The operator steers the X-ray tube by a handle under a touch screen. Between that console and the tube sits a round force sensor. Design the plate that joins the two.

Origin: the sensor's axis, y up. The sensor is 76 mm across with a 40 mm hole for leads, and takes eight M5 screws evenly spaced on a 65 mm circle, the first 22.5° from the x axis. The console's front frame hangs on four long M4 screws at x ±140, y −40 and 160, with spacers on the plate. The rear cover is screwed to the plate with M4 at x ±132, y 10 and 110. The cover is 305 mm wide inside at its floor, with 7 mm radii there.

A hand may push the handle, 274 below the axis, with 200 N square to the plate. The plate should be light, since the tube tilts with it. 400 a year.

The handle sits far below the sensor, so the push is levered up on the way. With screws at −40 and 160, the lower two carry 434 N together, 217 each, and the upper two pull back.

A flat plate does this, laser-cut from 6 mm 6061-T6, 291 x 219. Three windows lighten it: two of 65 x 170 at the sides and one of 70 x 85 above the sensor. What remains is a frame with a solid middle under the sensor's ring.

The bar under each side window is the weak place. It is 25 high, and 217 N act up to 85 mm from its root. That is 18.4 N m on a section modulus of 150 mm³, about 125 MPa, half of what the alloy yields at.

The side strips are 25.5 wide, so the cover's M4 threads have metal all round them. The 40 mm hole continues the sensor's, and the leads pass straight through.

The model, in FreeCAD:

```python
"""Console plate."""

import math
import FreeCAD as App
import Part
from FreeCAD import Vector

CLEARANCE = {3: 3.4, 4: 4.5, 5: 5.5, 6: 6.6, 8: 9, 10: 11}  # ISO 273, medium
SLEW_INNER = 65
HUB_BORE = 40
CONSOLE_PLATE_T = 6
CONSOLE_SCREWS = [(x, z) for x in (-140, 140) for z in (-40, 160)]
CONSOLE_BACK_SCREWS = [(x, z) for x in (-132, 132) for z in (10, 110)]


def polar(r, angle):
    return r * math.cos(math.radians(angle)), r * math.sin(math.radians(angle))


def ring(d, count, start=0):
    return [polar(d / 2, start + 360 * k / count) for k in range(count)]


def panel(x0, x1, y0, y1, r, z0, z1):
    """A block from z0 to z1 with its upright edges rounded."""
    box = Part.makeBox(abs(x1 - x0), y1 - y0, z1 - z0, Vector(min(x0, x1), y0, z0))
    upright = [e for e in box.Edges if abs(e.Vertexes[0].Z - e.Vertexes[-1].Z) > 1e-6]
    return box.makeFillet(r, upright)


def drill(spots, d):
    """Cylinders for through holes in the plate. A thread is drawn plain."""
    return [Part.makeCylinder(d / 2, CONSOLE_PLATE_T + 2, Vector(x, y, -1)) for x, y in spots]


def slew_holes(circle):
    return ring(circle, 8, 22.5)


plate = panel(-145.5, 145.5, -50, 169, 10, 0, CONSOLE_PLATE_T)

cutters = []
for side in (-1, 1):
    cutters.append(panel(side * 55, side * 120, -25, 145, 12, -1, CONSOLE_PLATE_T + 1))
cutters.append(panel(-35, 35, 60, 145, 12, -1, CONSOLE_PLATE_T + 1))
cutters += drill([(0, 0)], HUB_BORE)
cutters += drill(slew_holes(SLEW_INNER), CLEARANCE[5])
cutters += drill(CONSOLE_SCREWS, CLEARANCE[4])
cutters += drill(CONSOLE_BACK_SCREWS, 4)

result = plate.cut(cutters)
Part.show(result)
```
